In an air regulator, a diaphragm pushes the valve's poppet open through this rod. Heights are from the poppet's top face.

- Poppet: 3.5 mm thick here, with a 3 mm hole; the joint is permanent.
- Body: a 5 mm bore guides the rod, sealed by a 3.3 x 1 O-ring. The bore spans 15 to 21.4 mm with the valve shut, and 18 to 24.4 mm with it 3 mm open.
- Diaphragm hub: a rubber seal with a 1.8 mm hole, in a 6 mm pocket. The rod closes this hole, and uncovers it when the hub lifts. With the valve fully open the rubber's face is at 25 mm; the rod should bite 0.1 mm into it.
- Outlet pressure must pass from the throat above the poppet to the room beneath it.
- The throat is 12 mm wide and needs 90 mm² free.
- Push: about 70 N.
- Damp air, -10 to 60 °C; 20,000 a year.

One rod pushes the poppet, closes the relief hole and carries the balancing air. I make it from 4.9 mm bright brass bar and turn only the ends and the groove, so the bar's own surface slides in the 5 mm bore. In the throat it leaves 113 - 19 = 94 mm².

The O-ring's groove runs from 19 to 20.5 mm. That lies within the bore at both ends of the stroke, so the ring never leaves it. Its 3.3 mm root squeezes the ring to 0.85 mm. This is also the weakest section under the push, at 70 / 8.6 mm² = 8 MPa.

The rod stands 25.1 mm above the poppet, which gives the 0.1 mm bite. Its tip is flat to cover the relief hole, with a rounded edge.

Below, a knurled 3 mm pin is pressed into the poppet up to a shoulder, which takes the push. A 1.2 mm hole runs up through the pin and meets a cross hole 2 mm above the poppet.

CAD program (OpenSCAD, mm):

```openscad
// Valve stem.

$fn = 96;

AXIS_Z = 146;
BODY_TOP = 17;
LEAD_IN = 0.3;
SEAT_Z = -10;
STEM_BORE = 5;
RECESS_H = 2.1;
STROKE = 3;
SEAT_BITE = 0.1;
CLAMPED_T = 0.9;
DISH = 2;
HUB_T = 1.5;
POCKET_H = 1.6;
RELIEF_SEAL_T = 1;
STEM_D = 4.9;
STEM_PIN_D = 3;
STEM_GROOVE_Z = 19;
STEM_GROOVE_W = 1.5;
PRESS = 0.03;
POPPET_T = 3.5;
BALANCE_D = 1.2;
BALANCE_Z = 2;
STEM_RING = [3.3, 1];
JOINT_Z = AXIS_Z + BODY_TOP;
PILOT_H = RECESS_H - CLAMPED_T;
PLATE_Z = JOINT_Z - PILOT_H - DISH;
HUB_Z = PLATE_Z - CLAMPED_T - HUB_T;
RELIEF_SEAL_Z = HUB_Z + POCKET_H - RELIEF_SEAL_T;
VALVE_Z = AXIS_Z + SEAT_Z - STROKE;
STEM_L = RELIEF_SEAL_Z + SEAT_BITE - VALVE_Z;

r = STEM_D / 2;
pin = (STEM_PIN_D + PRESS) / 2;
root = STEM_RING[0] / 2;
eps = 0.01;

// Half section, points are (r, z)
module section() {
    lead_in = [for (a = [0 : 5 : 90])
        [r - LEAD_IN + LEAD_IN * cos(a), STEM_L - LEAD_IN + LEAD_IN * sin(a)]];
    polygon(concat(
        [
            [0, -POPPET_T], [pin - 0.2, -POPPET_T], [pin, 0.5 - POPPET_T], [pin, 0], [r, 0], [r, STEM_GROOVE_Z],
            [root, STEM_GROOVE_Z], [root, STEM_GROOVE_Z + STEM_GROOVE_W], [r, STEM_GROOVE_Z + STEM_GROOVE_W]
        ],
        lead_in,
        [[0, STEM_L]]
    ));
}

module stem() {
    difference() {
        rotate_extrude() section();
        // Balance passage, from the throat to the room under the poppet
        translate([0, 0, -POPPET_T - eps])
            cylinder(d = BALANCE_D, h = POPPET_T + BALANCE_Z + 1 + eps);
        translate([0, 0, BALANCE_Z])
            rotate([0, 90, 0])
                cylinder(d = BALANCE_D, h = STEM_BORE, center = true);
    }
}

stem();
```
